This is the upright that rises and falls 640 mm past a carriage and carries a camera head over plants. Datum: the lift screw's axis, at the mast's lower end.

- **On the axis:** screw, then a 60 mm square motor whose plugs end at 1,093 mm, with cables above.
- **Nut:** a 60 by 52 mm block, joined to the carriage behind by a neck 24 mm wide that sweeps from 115 to 795 mm.
- **Guides:** two size 15 rails, 25 mm either side, 38 mm behind the axis, from 5 to 945 mm, M4 every 60. They must be parallel.
- **Head:** flat back plate 37 mm ahead, four M6 on a 60 mm square centred at 167 mm, and two 6 mm dowels on the centre line at 137 and 197.
- **Motor block:** carries motor and screw from 845 to 925 mm, on four M6 put in through the front wall, 24 mm either side at 871 and 899.
- **Ends:** a foot and a cap, each on four M5 spaced 77 by 50 mm.
- **Stop and switch dogs:** a buffer stop on the back, on two M5 21 mm either side at 985 mm; two dogs on the right flank, 34 mm behind the axis, centred at 150 and 835, each on two M4 24 mm apart.
- **Cover strip:** over the front, on M4 in both flanks, 14 mm ahead of the axis at 420, 690, 960 and 1,230 mm.
- **Cables:** through the front wall by two 24 mm holes 21 mm either side at 1,157 mm, and by a 24 mm eye at 1,228, held by an M3 set screw from the top; M4 for clips 26 mm either side at 520 and 1,060; an arm on the right flank, on two M4 10 mm behind the axis at 1,172 and 1,192.

Head and instrument weigh about 15 kg, 105 mm ahead. Length at most 1,400 mm. Wet air; 40 a year.

With the screw, nut and motor all on its axis, the mast has to be a hollow section with a slot down its back. Forty a year use 50 m, and an extrusion in 6063-T6 gives the whole shape at once.

It is 86 by 75 mm outside. The cavity is 62 mm deep, for the 60 mm motor, and the slot is 28 mm wide, so the nut's neck has 2 mm each side. The slot costs stiffness in twist, which I accept.

The back lips are 7 mm thick and take the guides' M4 threads. Each has a pad 1.5 mm proud. Both pads are milled in one clamping, which leaves a 3 mm shoulder to line each guide up.

Thick corners hold four ports, tapped M5 at both ends. The length of 1,250 mm leaves about 157 mm above the plugs for cables to bend.

For the head, the lower dowel gets a round hole and the upper an upright slot, so their spacing needn't match exactly.

The part in FreeCAD (millimetres):

```python
"""Mast."""

import math
import FreeCAD as App
import Part
from FreeCAD import Vector

RIGHT, BACK, UP = Vector(1, 0, 0), Vector(0, 1, 0), Vector(0, 0, 1)
FRONT = -BACK
DOWN = -UP
SIDES = (-1, 1)
PITCH = {3: 0.5, 4: 0.7, 5: 0.8, 6: 1, 8: 1.25, 16: 2}
TAP_DRILL = {3: 2.5, 4: 3.3, 5: 4.2, 6: 5, 8: 6.8, 16: 14}
CLEAR = {3: 3.4, 4: 4.5, 5: 5.5, 6: 6.6, 8: 9}
DOWEL_FREE = 6.02
DOWEL_SLOT = (8, 6.04)  # length and width
GUIDE_W = 15
GUIDE_PITCH = 60
GUIDE_END = 20
GUIDE_H = 28
SEAT_PAD, SHOULDER_W = 1.5, 3  # a pad on the extrusion, milled away to a guide's seat but for its shoulder
BUFFER_L = 25
MAST_X = -414
LIFT = (-620, 20)
STOP_SCREW_X = 20
MAST_STOP_SCREWS = (-21, 21)
DOG_SCREWS = (-12, 12)
BEAM = Vector(0, -185, 1161)
CARRIAGE = BEAM + RIGHT * MAST_X
SLIDER_T = 20
SLIDER_Y = -GUIDE_H - SLIDER_T
LIFT_GUIDE_X = (-25, 25)
SADDLE_T = 12
SADDLE_TOP = 219
SADDLE_Y = SLIDER_Y - SADDLE_T
MAST_W, MAST_L, MAST_Y = 86, 1250, (-37, 38)
MAST = Vector(MAST_X, CARRIAGE.y + SADDLE_Y - GUIDE_H - MAST_Y[1], 1060)
MAST_CAVITY, MAST_SLOT, MAST_PORTS = (76, 62), 28, [(x, y) for x in (-38.5, 38.5) for y in (-25, 25)]
LIFT_GUIDE_Z, LIFT_GUIDE_HOLES, LIFT_DOGS = 5, 16, (150, 835)
MAST_STOP_Z = CARRIAGE.z + SADDLE_TOP - LIFT[0] + BUFFER_L - MAST.z
STRIP_SCREW_Y = -14
STRIP_SCREWS = range(420, 1231, 270)
EYE_Z = 1228
EYE_NECK = 24
EYE_SCREW_Y = -34
LEAD_ARM_Z = 1210
LEAD_ARM_SCREWS = [(10, -18), (10, -38)]
DUCT_HOLES, DUCT_HOLE_D = [(-21, 1157), (21, 1157)], 24
DUCT_CLIP_X = 26
DUCT_CLIPS = (520, 1060)
MOTOR_BLOCK_Z = 845
MOTOR_BLOCK_SCREWS = [(x, z) for x in (-24, 24) for z in (26, 54)]
HEAD_BACK = 68
HEAD = Vector(MAST_X, MAST.y + MAST_Y[0] - HEAD_BACK, 1047)
HEAD_SCREWS, HEAD_DOWELS = [(x, z) for x in (-30, 30) for z in (150, 210)], [(0, 150), (0, 210)]


def mirrored(half):
    return half + [(-u, v) for u, v in reversed(half)]


def drill(diameter, depth, mouths, face):
    return [Part.makeCylinder(diameter / 2, depth, Vector(*mouth), -face) for mouth in mouths]


def tap(size, depth, mouths, face):
    """A blind thread, drilled three pitches deeper. A through thread is a plain hole of its major diameter."""
    return drill(size, depth, mouths, face) + drill(TAP_DRILL[size], depth + 3 * PITCH[size], mouths, face)


def dowel_slot(mouth, along, face):
    """The outline of the slot for a pair's second dowel. It lies along the line to the first, so that their distance is free."""
    length, width = DOWEL_SLOT
    centre = Vector(*mouth)
    side = along.cross(face) * (width / 2)
    straight = along * ((length - width) / 2)
    tip = along * (length / 2)
    a, b = centre + side - straight, centre + side + straight
    c, d = centre - side + straight, centre - side - straight
    return Part.Face(Part.Wire([
        Part.LineSegment(a, b).toShape(),
        Part.Arc(b, centre + tip, c).toShape(),
        Part.LineSegment(c, d).toShape(),
        Part.Arc(d, centre - tip, a).toShape(),
    ]))


def outline(points, outer, inner):
    """A polygon, given counter-clockwise, with its outside and inside corners rounded."""
    points = [Vector(x, y, 0) for x, y in points]
    corners = []
    for a, b, c in zip(points[-1:] + points[:-1], points, points[1:] + points[:1]):
        radius = outer if (b - a).cross(c - b).z > 0 else inner
        to_a, to_c = (a - b).normalize(), (c - b).normalize()
        half_angle = to_a.getAngle(to_c) / 2
        reach = radius / math.tan(half_angle)
        middle = b + (to_a + to_c).normalize() * (radius / math.sin(half_angle) - radius)
        corners.append((b + to_a * reach, middle, b + to_c * reach))
    edges = []
    for corner, following in zip(corners, corners[1:] + corners[:1]):
        edges.append(Part.Arc(*corner).toShape())
        edges.append(Part.LineSegment(corner[2], following[0]).toShape())
    return Part.Face(Part.Wire(edges))


def guide_holes(count):
    return [GUIDE_END + k * GUIDE_PITCH for k in range(count)]


def mast_section():
    (front, back), (wide, deep), outer = MAST_Y, MAST_CAVITY, MAST_W / 2
    half = [(outer, front), (outer, back), (MAST_SLOT / 2, back), (MAST_SLOT / 2, deep / 2), (34, deep / 2), (34, 20), (wide / 2, 20),
            (wide / 2, -20), (34, -20), (34, -deep / 2)]
    return outline(mirrored(half), 1, 0.8)


LIFT_DOG_Y = MAST_Y[1] - 4
MAST_DOWELS = [(x, MAST_Y[0], HEAD.z - MAST.z + z) for x, z in HEAD_DOWELS]


def mast_dowel_slot():
    return dowel_slot(MAST_DOWELS[1], UP, FRONT)


def make_mast():
    (front, back), outer, head = MAST_Y, MAST_W / 2, HEAD.z - MAST.z
    wall, lip = -front - MAST_CAVITY[1] / 2, back - MAST_CAVITY[1] / 2

    mast = mast_section().extrude(UP * MAST_L)
    shoulders = []
    for side, x in zip(SIDES, LIFT_GUIDE_X):
        middle = x + side * (GUIDE_W + SHOULDER_W) / 2
        shoulders.append(Part.makeBox(SHOULDER_W, SEAT_PAD, MAST_L, Vector(middle - SHOULDER_W / 2, back, 0)))
    mast = mast.multiFuse(shoulders).removeSplitter()

    holes = drill(TAP_DRILL[5], MAST_L, [(x, y, MAST_L) for x, y in MAST_PORTS], UP)
    holes += drill(4, lip, [(x, back, LIFT_GUIDE_Z + z) for x in LIFT_GUIDE_X for z in guide_holes(LIFT_GUIDE_HOLES)], BACK)
    holes += drill(5, lip, [(x, back, MAST_STOP_Z + STOP_SCREW_X) for x in MAST_STOP_SCREWS], BACK)
    holes += drill(CLEAR[6], wall, [(x, front, MOTOR_BLOCK_Z + z) for x, z in MOTOR_BLOCK_SCREWS], FRONT)
    holes += drill(6, wall, [(x, front, head + z) for x, z in HEAD_SCREWS], FRONT)
    holes += drill(DOWEL_FREE, wall, [MAST_DOWELS[0]], FRONT)
    holes.append(mast_dowel_slot().extrude(BACK * wall))
    holes += drill(DUCT_HOLE_D, wall, [(x, front, z) for x, z in DUCT_HOLES], FRONT)
    holes += drill(4, wall, [(side * DUCT_CLIP_X, front, z) for side in SIDES for z in DUCT_CLIPS], FRONT)
    holes += drill(EYE_NECK, wall, [(0, front, EYE_Z)], FRONT)
    holes += drill(3, MAST_L - EYE_Z, [(0, EYE_SCREW_Y, MAST_L)], UP)
    holes += drill(4, 5, [(outer, y, LEAD_ARM_Z + z) for y, z in LEAD_ARM_SCREWS], RIGHT)
    holes += tap(4, 7, [(outer, LIFT_DOG_Y, dog + z) for dog in LIFT_DOGS for z in DOG_SCREWS], RIGHT)
    for side in SIDES:
        holes += drill(4, 5, [(side * outer, STRIP_SCREW_Y, z) for z in STRIP_SCREWS], RIGHT * side)
    for z, face in ((0, DOWN), (MAST_L, UP)):
        holes += drill(5, 14, [(x, y, z) for x, y in MAST_PORTS], face)
    return mast.cut(holes).removeSplitter()


result = make_mast()
Part.show(result)
```
